A spring contact must carry current from a slide-in battery to the circuit board above it, one for each pole: 400,000 a year. It sees 4.6 A on average and 8.4 A at the peak, with vibration from four motors.

Measure z from the board's underside and y forward from its two solder holes:
- The holes are 1.3 mm wide, 1.3 mm to either side of your centreline, in a board 0.8 mm thick.
- The battery's flat contact land lies at z = −5.7 and should be touched near y = 13.8.
- Between them is a plastic roof, z −3.4 to −4.4, with a window 4 mm wide from y = 7 to 17.8.
- The battery arrives from behind, moving toward +y, and leaves the same way.

Press with about 2 N. The solder joints should not have to take the spring's bending moment.

The current and the spring force together call for phosphor bronze, and 0.3 mm strip can be stamped and bent in one progressive die. Gold over nickel keeps the contact resistance low.

Two tails, 0.8 mm wide, stand in the holes and stop the finger twisting. From there it turns into a foot 3.6 mm long that lies flat under the board. The foot's front end leans on the board and takes the spring's moment there, which leaves the solder a pull of about 5 N.

The arm then slopes down at 38 degrees, 10.4 mm long, in the direction in which the battery moves. The battery slides under it and lifts it to about 30 degrees. A tip turned up by 27 degrees, and further once the arm is lifted, lets it leave again. At 3.4 mm the finger passes the 4 mm window. With 2.2 N at 9.8 mm, the arm's root sees 21.6 / (3.4 x 0.3² / 6) = 420 MPa, which asks for spring-hard strip. A 0.5 mm slit makes two tines, so one keeps touching if the other lifts.

The model shows the finger free, as it leaves the die. Bent to only 30 degrees between foot and arm, it would just touch the land and press with no force. At 38 degrees the free nose hangs 1.3 mm below the land. With a modulus of 110,000 MPa, the arm (11.3 mm to the nose) and the foot (4.4 mm to the tails) together give 9.8² x (11.3 + 4.4) / (3 x 110,000 x 3.4 x 0.3³ / 12) = 0.6 mm per newton, so the battery has to lift the nose against 1.3 / 0.6 = 2.2 N.

The model, in CadQuery:

```python
"""Contact finger, free, as it is made; the battery lifts its nose by 1.3. Two soldered tails keep it straight. Its foot lies flat under the board, which sets the height of the nose and takes the spring's moment.
The origin is at the tails' tips, 1.8 above the board's underside and 0.3 behind the holes' centres."""

import math
import cadquery as cq

ON = "on a curve"
SIDES = (1, -1)
CONTACT_T = 0.3
CONTACT_W = 3.4
CONTACT_R = 0.6
CONTACT_RUNS, CONTACT_BENDS = (1.2, 3.6, 10.4, 1.5), (90, -38, 65)  # tails, foot, arm and tip; at work the arm slopes at about 30 degrees
CONTACT_TAIL_W = 0.8
CONTACT_FORK = 1.2
CONTACT_SLIT = (0.5, 5)


def polar(r, degrees, centre=(0, 0)):
    return centre[0] + r * math.cos(math.radians(degrees)), centre[1] + r * math.sin(math.radians(degrees))


def outline(points, plane="XY"):
    """A closed wire through corners and curve points."""
    sketch, middle = cq.Workplane(plane).moveTo(*points[0]), None
    for p in points[1:]:
        if ON in p:
            middle = p[:2]
        elif middle:
            sketch, middle = sketch.threePointArc(middle, p), None
        else:
            sketch = sketch.lineTo(*p)
    return sketch.close()


def contact_line():
    """The strip's middle in (y, z), from the tips of its tails at the origin: each straight's ends, and the middle of each bend."""
    here, heading, points = (0, 0), -90, [(0, 0)]
    headings, r = [heading], CONTACT_R + CONTACT_T / 2
    for length, bend in zip(CONTACT_RUNS, (*CONTACT_BENDS, 0)):
        here = polar(length, heading, here)
        points.append(here)
        headings.append(heading)
        if bend:
            inward = heading + math.copysign(90, bend)
            centre = polar(r, inward, here)
            points += [(*polar(-r, inward + bend / 2, centre), ON), polar(-r, inward + bend, centre)]
            headings += [heading + bend / 2, heading + bend]
            here, heading = points[-1], heading + bend
    return points, headings


points, headings = contact_line()
faces = [[(*polar(way * CONTACT_T / 2, h + 90, p), *p[2:]) for p, h in zip(points, headings)] for way in SIDES]
fork, (slit, reach) = CONTACT_W / 2 - CONTACT_TAIL_W, CONTACT_SLIT
arm_way = polar(1, headings[7])

finger = outline(faces[1] + faces[0][::-1], "YZ").extrude(CONTACT_W / 2, both=True)
fork_gap = (
    cq.Workplane("XY", origin=(0, CONTACT_FORK, 1))
    .box(2 * fork, CONTACT_FORK + 1, CONTACT_RUNS[0] + 3, centered=(True, False, False))
    .translate((0, -CONTACT_FORK - 1, -CONTACT_RUNS[0] - 3))
)
arm_slit = cq.Workplane(
    cq.Plane(origin=(0, *points[7]), xDir=(1, 0, 0), normal=(0, *arm_way))
).box(slit, 2 * reach, 2 * reach)

result = finger.cut(fork_gap).cut(arm_slit)
```
